- Splits a toy robot's drive between its arms and its legs.
- Fixed 2 mm steel pin. Along it, x = 0 is the gearbox's seam, and bosses end at x = -5.6 and 2.2.
- Driven by a pinion of 9 teeth, module 0.5, 10.5 away, from x = -1.2 to 3.5. Ratio 3.67. Its profile is shifted outward by 0.35 of the module.
- Drives two wheels of module 0.7, both from x = -4.9 to -1.9: one of 36 teeth at 15.75 above (ratio 4), and one of 26 teeth at 12.25 below (ratio 2.89). Their profiles are shifted inward by 0.35 of the module.
- The lower wheel's hub, 7 across, continues past this gear to x = 7.3.
- Worst torques: 360 mN m at the upper wheel with the motor stalled, 60 at the lower.
- About 164 rpm, greased. 100,000 a year.

The ratios give a wheel of 33 teeth and a pinion of 9 that serves both outputs. They are one acetal moulding, so no joint has to carry the torque.

The pinion takes the highest load. At stall the upper wheel's pitch radius of 12.6 gives 360 / 12.6 = 29 N on a tooth. The pinion's profile is shifted outward by 0.35 of the module, which thickens the roots of its few teeth.

It runs from x = -5.4 to -0.7, so it covers the output wheels' full 3 mm and holds the large wheel 1.2 away from their faces. The large wheel is 2.7 thick and lies fully within its driving pinion's length. Its tips reach 8.58 and pass the lower hub by 12.25 - 8.58 - 3.5 = 0.17, so that hub cannot grow. The bore is 2.1, with 0.4 of end play.

CAD program (build123d, mm):

```python
"""Third gear."""

import math
from build123d import *

AXLE_D = 2


def polar(length, angle, origin=(0, 0)):
    return (origin[0] + length * math.cos(math.radians(angle)), origin[1] + length * math.sin(math.radians(angle)))


def lean(angle):
    return math.tan(math.radians(angle))


MODULE, OUT_MODULE, SHIFT = 0.5, 0.7, 0.35
PINION_TEETH = 9
THIRD_TEETH = 33
THIRD_X = (-5.4, -0.7, 2)


def teeth(count, module):
    """An involute wheel with 20 degree flanks. Pinions are shifted out and wheels in; the wheels have the backlash."""
    shift, thinner = (SHIFT, 0) if count <= PINION_TEETH else (-SHIFT, 0.18 * module)
    pitch = module * count / 2
    base, tip, root = pitch * math.cos(math.radians(20)), pitch + module * (1 + shift), pitch - module * (1.25 - shift)
    involute = lambda r: math.tan(a := math.acos(base / max(r, base))) - a
    half = lambda r: math.degrees((math.pi / 2 + 2 * shift * lean(20)) / count - thinner / (2 * pitch) + involute(pitch) - involute(r))
    start, edges = max(base, root), []
    for k in range(count):
        spot = lambda r, s, k=k: polar(r, 360 * k / count + s * half(r))
        for s in (-1, 1):
            edges.append(Edge.make_three_point_arc(spot(start, s), spot((2 * start + tip) / 3, s), spot(tip, s)))
            if root < start:
                edges.append(Edge.make_line(spot(root, s), spot(start, s)))
        edges += [Edge.make_line(spot(tip, -1), spot(tip, 1)), Edge.make_line(spot(root, 1), spot(root, -1, k + 1))]
    face = Face(Wire(edges))
    return face if face.normal_at().Z > 0 else -face


def spur(count, module, low, high):
    return Solid.extrude(teeth(count, module).moved(Pos(0, 0, low)), (0, 0, high - low))


faces = THIRD_X
count = THIRD_TEETH
module = OUT_MODULE

with BuildPart() as gear:
    add([spur(PINION_TEETH, module, faces[0], faces[1]), spur(count, MODULE, faces[1], faces[2])])
    Hole((AXLE_D + 0.1) / 2)

result = gear.part
```
